- The chest of a small robot is a box of ABS panels that lifts off in one piece. This part squares up the joint under its top panel and gives the rear door something to close against.
- Datum: the neck axis on the underside of the top; x left, y rear.
- Top: 3 mm thick, x -58 to 58, y -34 to 71, with countersunk M2 clearance holes at (±18, -28.5).
- Sides: 2 mm thick, flush with the top's side edges. Front and door: 3 mm thick, flush with its front and rear edges.
- An M4 nut, 8.1 mm over its corners, sits under the top at (46, 33). The middle is full of electronics.
- Loads: handling, and falls on the head or chest. One a year.

Butt joints on 2 mm edges are weak and hard to hold square. A ring set in from the edge of the top forms a rebate, and each wall then has a face to glue to as well as an edge.

The ring's outside follows from the wall thicknesses: 2 mm in at the sides and 3 mm in at front and rear, which makes it 112 x 99 mm. At the rear nothing is glued, and the same edge is the door's stop.

I mill it from 3 mm ABS sheet, so that it bonds to the panels as if they were one material. A laser would melt the edges that the walls and the door need true, and ABS gives off hydrogen cyanide when it burns. The band is 5 mm wide. That gives a fair glue area and leaves about 1 mm beside the M4 nut. The inner corners have a 3 mm radius. Two M2 holes in the front band take screws through the top, which hold the ring in place while the glue sets.

CAD program (CadQuery, mm):

```python
"""Chest frame. Bonded under the top, it makes a rebate for the sides and the front, and a stop for the door.
The origin is on the neck axis at the ring's underside, 3 mm below the datum; z is up."""

import cadquery as cq

SHEET = 2
PANEL = 3
M2 = 2
CHEST_HALF = 58
CHEST_FRONT = -34
CHEST_BACK = 71
TRAY_HALF = CHEST_HALF - SHEET
FRAME_W = 5
FRAME_SCREW = (18, CHEST_FRONT + PANEL + FRAME_W / 2)

INNER_FRONT, INNER_BACK = CHEST_FRONT + PANEL, CHEST_BACK - PANEL
WIDTH, DEPTH = 2 * TRAY_HALF, INNER_BACK - INNER_FRONT
MIDDLE = (INNER_FRONT + INNER_BACK) / 2

opening = (
    cq.Workplane("XY")
    .moveTo(0, MIDDLE)
    .rect(WIDTH - 2 * FRAME_W, DEPTH - 2 * FRAME_W)
    .extrude(PANEL)
    .edges("|Z")
    .fillet(3)
)

frame = (
    cq.Workplane("XY")
    .moveTo(0, MIDDLE)
    .rect(WIDTH, DEPTH)
    .extrude(PANEL)
    .cut(opening)
    .pushPoints([(k * FRAME_SCREW[0], FRAME_SCREW[1]) for k in (-1, 1)])
    .circle(M2 / 2)
    .cutBlind(PANEL)
)

result = frame
```
